Hollow spindle that steers a tool head: 100 N m, 55 rpm, endless. Heights from its lower end; angles from x.
- A 28 mm shaft spins inside.
- Coupling flange: recess 70, heights 0 to 16; M8 on circle 53 at 0, 120, 180, 240, 300 degrees, 6 mm dowel at 270.
- Slip ring, bore 70, at 56 to 135.
- Nut M80 x 2 at 142 to 160; seal spacer to 178; bearings of bore 80 at 178 to 200 and 224 to 246, all clamped upwards with 10 kN.
- Between the bearings a hardened spacer delivers 7 bar air at 212, sealed by 3 mm O-rings at 205 and 219. Air leaves by a G1/8 port at height 37, 60 degrees.
- Ring gear: recess 94 at 256 to 264, six M8 on circle 66 from 0, dowel at 30.

The tool takes 500 N sideways, 86 below the lower end. 150 a year.

Stress is small: at the top of the 70 mm tail, 500 N x 225 mm over 31,000 mm3 is 3.6 MPa. What has to pass through the wall decides the shape.

The bore is 36, which leaves 4 mm round the shaft. The air duct is a 7 mm drilling at radius 26.5, with 5 mm of steel to the bore and 5 mm to the outside of the tail. It takes the free sixth place in the coupling's screw circle. It is drilled from below to 217, met by a 5 mm cross hole at 212, and plugged with an M8 x 1 screw. A ring groove round the cross hole feeds it whatever way the spacer sits.

A 94 mm head at 246 is the shoulder for the clamped stack and centres the ring gear. I turn the sleeve from 42CrMo4 against a tailstock and grind all seats in one holding, so gear, bearings and coupling share an axis. No seal runs on it, so it isn't hardened.

The part in CadQuery (millimetres):

```python
"""Sleeve."""

import math
import cadquery as cq


def polar(radius, *angles):
    return [(radius * math.cos(math.radians(a)), radius * math.sin(math.radians(a))) for a in angles]


def ring_of(radius, count, first=0):
    return polar(radius, *[first + k * 360 / count for k in range(count)])


EDGE = 0.5
FIT = 0.04
SLEEVE_TIGHT = 0.015
G18 = 9.73  # pipe thread G1/8
PITCH = {8: 1.25, G18: 0.907}
CORE = {8: 6.8, G18: 8.8}
GROOVE_W = 4
GROOVE_DEEP = 2.4
DOWEL, DOWEL_L = 6, 16
B7016 = (80, 125, 22)
SLEEVE_NUT = (80, 105, 18)
NOSE_H = 45
COUPLING_H = 57
DRUM_H = 131
DRUM_RIM = 4
Z_BRACKET = NOSE_H + COUPLING_H
Z_DRUM = Z_BRACKET + 31
Z_NECK = Z_DRUM + DRUM_H + DRUM_RIM
SEAT_SPOT = 16
DEEP = {5: 12, 8: 18, G18: 8.5}  # depth of blind threads
BOSS_AT = 70
MANIFOLD_H, BEARING_OUT = 24, 4  # length of the spacer between the bearings; how far the lower bearing stands out of its housing
SEAT_AT = 2 * B7016[2] + MANIFOLD_H - BEARING_OUT
PORT_AT = B7016[2] - BEARING_OUT + MANIFOLD_H / 2
AIR_D = 5
INLET_D = AIR_D - 0.01  # just clear of the channel's side walls
GEAR_RECESS = 8
HEAD_D = 94
GEAR_SCREWS = ring_of(33, 6)
GEAR_DOWEL = polar(33, 30)
Z_GEAR = Z_NECK + BOSS_AT + 4
SOCKET_DEEP, TAIL_D, SLEEVE_BORE, SPACER_H = 16, 70, 36, 18
Z_SLEEVE = Z_BRACKET - SOCKET_DEEP
Z_SPACER = Z_NECK - BEARING_OUT - SPACER_H
SLEEVE_H, SLEEVE_HEAD_AT = Z_GEAR + GEAR_RECESS - Z_SLEEVE, Z_NECK + SEAT_AT - Z_SLEEVE
SLEEVE_THREAD = (Z_SPACER - Z_SLEEVE - SLEEVE_NUT[2] - 3, Z_SPACER - Z_SLEEVE + 1)  # M80 x 2
THREAD_EDGE = 1.5
SLEEVE_RELIEF = (77, SLEEVE_THREAD[1], 4)
DUCT_D, DUCT_R, DUCT_TURN, INLET_AT, OUTLET_AT, OUTLET_SEAT = 7, 26.5, 60, Z_NECK + PORT_AT - Z_SLEEVE, 37, TAIL_D / 2 - 1
DUCT_AT, TAIL_SCREWS, TAIL_DOWEL = polar(DUCT_R, DUCT_TURN), polar(DUCT_R, 0, 120, 180, 240, 300), polar(DUCT_R, 270)
MANIFOLD_SEALS = (5, MANIFOLD_H - 5)
CHANNEL_AT = (MANIFOLD_H - AIR_D) / 2
UNION_AT = INLET_AT - MANIFOLD_H / 2
SLEEVE_GROOVES = [(B7016[0] - 2 * GROOVE_DEEP, UNION_AT + z - GROOVE_W / 2, GROOVE_W) for z in MANIFOLD_SEALS] + [(74, UNION_AT + CHANNEL_AT, AIR_D)]


def radial(radius, angle, z):
    """A plane that faces outward at the given radius, angle and height."""
    return cq.Plane(origin=(*polar(radius, angle)[0], z), xDir=(0, 0, 1), normal=(*polar(1, angle)[0], 0))


def holes(plane, points, d, depth):
    """Tools for round holes; a negative depth goes against the plane's normal."""
    return cq.Workplane(plane).pushPoints(points).circle(d / 2).extrude(depth)


def tapped(plane, points, size, way=-1):
    thread = holes(plane, points, size, way * DEEP[size])
    return thread.union(holes(plane, points, CORE[size], way * (DEEP[size] + 3 * PITCH[size])))


tail_r = (TAIL_D - FIT) / 2
thread_r = SLEEVE_NUT[0] / 2
relief_r, relief_top = SLEEVE_RELIEF[0] / 2, SLEEVE_RELIEF[1] + SLEEVE_RELIEF[2]
seat_r = (B7016[0] + SLEEVE_TIGHT) / 2
head_r = (HEAD_D - FIT) / 2

grooves = []
for d, z, width in sorted(SLEEVE_GROOVES, key=lambda g: g[1]):
    grooves += [(seat_r, z), (d / 2, z), (d / 2, z + width), (seat_r, z + width)]

sleeve = (
    cq.Workplane("XZ")
    .polyline([
        (SLEEVE_BORE / 2, 0),
        (tail_r - EDGE, 0),
        (tail_r, EDGE),
        (tail_r, SLEEVE_THREAD[0]),
        (thread_r - THREAD_EDGE, SLEEVE_THREAD[0]),
        (thread_r, SLEEVE_THREAD[0] + THREAD_EDGE),
        (thread_r, SLEEVE_THREAD[1]),
        (relief_r, SLEEVE_THREAD[1]),
        (relief_r, relief_top),
        (seat_r, relief_top),
        *grooves,
        (seat_r, SLEEVE_HEAD_AT),
        (head_r - EDGE, SLEEVE_HEAD_AT),
        (head_r, SLEEVE_HEAD_AT + EDGE),
        (head_r, SLEEVE_H - EDGE),
        (head_r - EDGE, SLEEVE_H),
        (SLEEVE_BORE / 2, SLEEVE_H),
    ])
    .close()
    .revolve(360, (0, 0, 0), (0, 1, 0))
)

top = cq.Plane.XY(origin=(0, 0, SLEEVE_H))
bottom = cq.Plane.XY()
inlet = radial(B7016[0] / 2, DUCT_TURN, INLET_AT)
outlet = radial(OUTLET_SEAT, DUCT_TURN, OUTLET_AT)

sleeve = (
    sleeve
    .cut(tapped(top, GEAR_SCREWS, 8))
    .cut(tapped(bottom, TAIL_SCREWS, 8, way=1))
    .cut(holes(top, GEAR_DOWEL, DOWEL, -DOWEL_L / 2))
    .cut(holes(bottom, TAIL_DOWEL, DOWEL, DOWEL_L / 2))
    .cut(holes(bottom, DUCT_AT, DUCT_D, INLET_AT + AIR_D))
    .cut(holes(bottom, DUCT_AT, 8, DEEP[5]))
    .cut(holes(inlet, [(0, 0)], INLET_D, -(B7016[0] / 2 - DUCT_R)))
    .cut(holes(outlet, [(0, 0)], SEAT_SPOT, 5))
    .cut(tapped(outlet, [(0, 0)], G18))
)

result = sleeve
```
